- Cables climb from a robot's base into its column through an opening in the lid. Liquid spilt on the lid must not follow them down.
- Opening: 120.6 x 48.6 mm, corners 14.3 mm, through 8 mm aluminium. Datum: its middle, on the lid's top.
- Cables and their plugs need a clear way of at least 110 x 40 mm, without sharp edges.
- The column's steel foot stands on the lid round the opening: its edges are 64 mm to each side and 28 mm to the rear.
- A puddle may stand several millimetres deep.
- No load but the cables' own pull; disinfectant and mop water.
- 50 a year.

Milling this rim in one piece with the lid would mean starting from 20 mm plate and cutting most of it away. A separate printed collar costs little at 50 a year and needs no tool.

It stands 12 mm above the lid, higher than any likely puddle. Its wall is 5 mm thick there, which makes it 126 x 54 mm outside, 1 mm clear of the column's foot. Below, a 2 mm wall runs down through the lid's full 8 mm. It leaves 0.3 mm all round for sealant, and the thicker part rests on a ledge of lid more than 2 mm wide.

The way inside is 116 x 44 mm, and its top edge has a 1.5 mm chamfer where cables lean on it. The ASA spigot also covers the metal edge of the opening. Its own lower inside edge, where the cables come in from the base, would miss the brief if left square, so it has a 1 mm chamfer, half the spigot's wall. The collar prints rim down with the spigot upward, so the walls only ever step inward and need no support.

CAD program (build123d, mm):

```python
"""Cable upstand. It stands on the lid at z = 0."""

from build123d import *

LID_T = 8
CABLE_WAY = (116, 44)
CABLE_WAY_R = 12
CABLE_WAY_EDGE = 1.5
UPSTAND_H = 12
UPSTAND_T = 5
UPSTAND_SPIGOT = 2
SPIGOT_EDGE = 1  # where the cables come in from the base


def cable_way(margin):
    """The way inside the collar, or its outline that much further out."""
    with BuildSketch(mode=Mode.PRIVATE) as way:
        RectangleRounded(CABLE_WAY[0] + 2 * margin, CABLE_WAY[1] + 2 * margin, CABLE_WAY_R + margin)
    return way.sketch


with BuildPart() as upstand:
    extrude(cable_way(UPSTAND_T), amount=UPSTAND_H)
    extrude(cable_way(UPSTAND_SPIGOT), amount=-LID_T)
    extrude(cable_way(0), amount=UPSTAND_H, both=True, mode=Mode.SUBTRACT)
    chamfer(upstand.faces().sort_by(Axis.Z)[-1].inner_wires()[0].edges(), CABLE_WAY_EDGE)
    chamfer(upstand.faces().sort_by(Axis.Z)[0].inner_wires()[0].edges(), SPIGOT_EDGE)

result = upstand.part
```
